Two of these, face to face with one turned about its upright axis, form a hollow panel in which transformer oil sinks and cools.

The datum is the panel's centre.
- Pipes 88.9 mm in diameter cross the panel 1,200 mm above and below. Their ports are up to 14 mm wide along the pipe and 71 mm across it, and the panel must enclose them.
- Panels stand every 45 mm; away from the pipes at least 30 mm must stay free for air.
- Bars 25 mm high lie against both long edges, 260 mm to each side. Their welds must keep clear of the oil-tight joint.
- Pressure: 1 bar without lasting deformation, 2 bar without a leak.
- At most 13.5 kg a piece and 9 litres of oil a panel.
- Air must rise to the upper pipe, and oil drain to the lower.
- Outdoors, oil to 105 °C.
- 68,000 a year.

At 68,000 a year this is a pressing. DC01 draws and welds well; at 1.2 mm the shell weighs about 12 kg, while 1.5 mm would pass the limit.

Six grooves at a pitch of 74 leave seven channels 4.5 deep, or about 7.5 litres a panel. Spot welds 30 apart in the grooves carry 0.2 × 74 × 30 = 444 N each at 2 bar. Two flutes stiffen each channel. The grooves stop short of the pipes, so oil can spread across the ends.

Around the pipes the shell flares to 10 deep, which gives a mouth 20 wide over the port. The ends slope 8° towards the pipes, for venting and draining.

A flat rim takes the seam weld. One long edge is turned into a lip of 12 that covers the other shell's cut edge and gives the bars a land away from the seam. Panels are 11.4 thick over the channels and 12 at the lip, so 33 mm stays free for air. Set at 1 bar must be tested.

The part in CadQuery (millimetres):

```python
"""Tall shell, lying flat: the origin is the panel's centre, x its upright axis, and z points from the seam to the air side."""

from math import cos, radians, tan
import cadquery as cq

TALL_CENTRES = 2400
WELD_GAP = 0.1  # weld beads and spot marks are left off
WIDTH = 520
SHEET = 1.2  # for 1 bar in service and a leak test at 2 bar
CORNER_DROP, END_SLOPE, CORNER_R = 32, 8, 3
RIM, PILLOW_CORNER_R = 14, 25
LIP, LIP_R = 12, 2.4  # one long edge is turned over the other shell's cut edge, and takes the straps' welds clear of the seam
DEPTH, WALL_SLOPE, BEND_R = 4.5, 30, 3
CHANNELS, CHANNEL_PITCH = 7, 74
GROOVE_FLOOR = 10  # takes spot welds of 6, 30 apart
GROOVE_ENDS = (70, 58, 85, 85, 58, 70)  # short of the header's axis
FLUTE_W, FLUTE_DEPTH, FLUTE_PITCH, FLUTE_END = 8, 1.2, 20, 85
MOUTH_R, MOUTH_DEPTH = 52, 10  # flare round the header's port
SADDLE_PLAY = 0.4  # a side, for the pipe's tolerance; the pipe seats in the saddle's root
PIPE_D = 88.9
PIPE_R = PIPE_D / 2
SADDLE_R = PIPE_R + WELD_GAP


def panel_outline(centres, inset, radius, shift=0):
    """Six-sided outline along x; its ends fall from the headers to the corners. Its long sides may be shifted along y."""
    slope = radians(END_SLOPE)
    side = WIDTH / 2 - inset
    apex = centres / 2 - CORNER_DROP + WIDTH / 2 * tan(slope) - inset / cos(slope)
    end = [(apex - abs(y) * tan(slope), y) for y in (shift - side, 0, shift + side)]
    points = [*end, *[(-x, y) for x, y in reversed(end)]]
    return cq.Sketch().polygon([*points, points[0]]).vertices().fillet(radius).reset()


def flats(form, z):
    """Level faces of a form at height z."""
    return form.faces("|Z").filter(lambda f: abs(f.Center().z - z) < 0.01)


def shell_form(centres, skin, margin=20):
    """All that lies under a shell's oil side (skin = 0) or its air side (skin = SHEET)."""
    run = 1 / tan(radians(WALL_SLOPE))
    grow = skin * tan(radians(WALL_SLOPE / 2))
    convex, concave = BEND_R + skin, BEND_R + SHEET - skin
    crest, mouth = DEPTH + skin, MOUTH_DEPTH + skin
    pillow = (
        cq.Workplane("XY", origin=(0, 0, skin))
        .placeSketch(panel_outline(centres, RIM - grow, PILLOW_CORNER_R + grow))
        .extrude(MOUTH_DEPTH + 1, taper=90 - WALL_SLOPE)
    )

    # pillow, flared at both mouths
    form = cq.Workplane("XY").box(2 * centres, WIDTH, 2 * crest)
    for x in (-centres / 2, centres / 2):
        form = form.union(
            cq.Solid.makeCone(
                MOUTH_R + grow + (mouth - crest) * run,
                MOUTH_R + grow,
                mouth - crest,
                cq.Vector(x, 0, crest),
            )
        )
    form = form.edges("%CIRCLE").edges("<Z").fillet(concave)
    form = form.edges(">Z").fillet(convex)
    form = form.intersect(pillow)
    form = (
        form.faces()
        .filter(lambda f: f.BoundingBox().zmin < skin + 0.1 < f.BoundingBox().zmax)
        .edges()
        .filter(lambda e: e.BoundingBox().zmin > crest - 0.1)
        .fillet(convex)
    )

    # flat rim for the seam weld
    form = form.union(
        cq.Workplane("XY", origin=(0, SHEET - skin - WIDTH / 2, -margin))
        .box(centres + 2 * margin, WIDTH + margin, margin + skin, centered=(True, False, False))
    )
    rim = flats(form, skin).val()
    form = form.newObject(rim.innerWires()[0].Edges()).fillet(concave)

    # grooves for the spot welds
    for i, end in enumerate(GROOVE_ENDS):
        y = (i - (CHANNELS - 2) / 2) * CHANNEL_PITCH
        form = form.cut(
            cq.Workplane("XY", origin=(0, y, skin))
            .slot2D(centres - 2 * (end + grow), GROOVE_FLOOR - 2 * grow)
            .extrude(DEPTH + 1, taper=WALL_SLOPE - 90)
        )

    # two stiffening flutes in each channel
    places = [
        (0, (i - (CHANNELS - 1) / 2) * CHANNEL_PITCH + y)
        for i in range(CHANNELS)
        for y in (-FLUTE_PITCH / 2, FLUTE_PITCH / 2)
    ]
    form = form.cut(
        cq.Workplane("XY", origin=(0, 0, crest))
        .pushPoints(places)
        .rect(centres - 2 * (FLUTE_END + grow), FLUTE_W - 2 * grow)
        .extrude(-FLUTE_DEPTH, taper=90 - WALL_SLOPE)
    )
    levels = flats(form, skin).vals() + flats(form, crest - FLUTE_DEPTH).vals()
    form = form.newObject([f for f in levels if not f.innerWires()]).edges().fillet(concave)
    top = flats(form, crest).val()
    form = form.newObject([e for w in top.innerWires() for e in w.Edges()]).fillet(convex)

    # bend of the lip
    return form.faces("<Y").edges(">Z").fillet(LIP_R + skin)


centres = TALL_CENTRES

air_side, oil_side = shell_form(centres, SHEET), shell_form(centres, 0)
outline = (
    panel_outline(centres, 0, CORNER_R, -SHEET - LIP_R)  # the plain edge ends where the other shell's bend begins
    .push([(-centres / 2 - SADDLE_PLAY, 0), (centres / 2 + SADDLE_PLAY, 0)])
    .circle(SADDLE_R + SADDLE_PLAY, mode="s")
    .reset()
)
blank = (
    cq.Workplane("XY", origin=(0, 0, SHEET - LIP))
    .placeSketch(outline)
    .extrude(LIP + MOUTH_DEPTH + SHEET)
)

result = air_side.intersect(blank).cut(oil_side)
```
